A service engineer needs a visible mark on a robot's wrist head that shows where the tool face's zero lies, before a gauge is put in.

- It is fixed to a flat pad on the head by two M4 threads, 20 mm apart across the tool axis, with 5.5 mm of thread.
- From the midpoint of the threads the pad reaches 27 mm toward the tool face, 9.4 mm away from it and 18 mm to each side.
- A 4 mm gauge hole, 20 mm from the midpoint toward the tool face, must stay open.
- The mark has to point along the tool axis and stay readable after years of dust, oil and hosing.
- No load. Gloved hands wipe over it.
- 300 a year.

A painted or printed mark would wear off under dust and wiping, so the mark is a notch in the plate's own edge. I laser-cut it from 1.52 mm stainless 304, which needs no coating, and deburr it.

The notch is 4 mm wide and 2.6 mm deep to its rounded bottom, on the centreline between the two screws, so it points along the tool axis without any adjustment. Its edge lies 9 mm from the midpoint. That leaves 9 mm to the rim of the gauge hole.

The plate is 18 × 34 mm and stays on its pad all round. Two 4.5 mm holes take M4 × 6 screws, which reach 4.5 mm into the 5.5 mm threads. Outer corners have a 1 mm radius for the gloves' sake.

CAD program (OpenSCAD, mm):

```openscad
// Wrist index.

$fn = 96;

CLEAR_4 = 4.5;
INDEX_6_SIZE = [18, 34];
INDEX_6_T = 1.52;
INDEX_6_SCREWS = [[0, 10], [0, -10]];

corner_r = 1;
notch_depth = 3;
notch_width = 4;
notch_r = 0.5;

// The notch with its rounded tip, run out past the edge of the plate.
module notch() {
    x = INDEX_6_SIZE[0] / 2;
    offset(r = notch_r) offset(delta = -notch_r)
        polygon([
            [x - notch_depth, 0],
            [x + notch_depth, -notch_width],
            [x + notch_depth, notch_width]
        ]);
}

// Its notch points at the zero of axis 6.
module wrist_index_blank() {
    difference() {
        offset(r = corner_r) offset(delta = -corner_r)
            square(INDEX_6_SIZE, center = true);
        notch();
        for (p = INDEX_6_SCREWS)
            translate(p) circle(d = CLEAR_4);
    }
}

module wrist_index() {
    linear_extrude(INDEX_6_T) wrist_index_blank();
}

wrist_index();
```
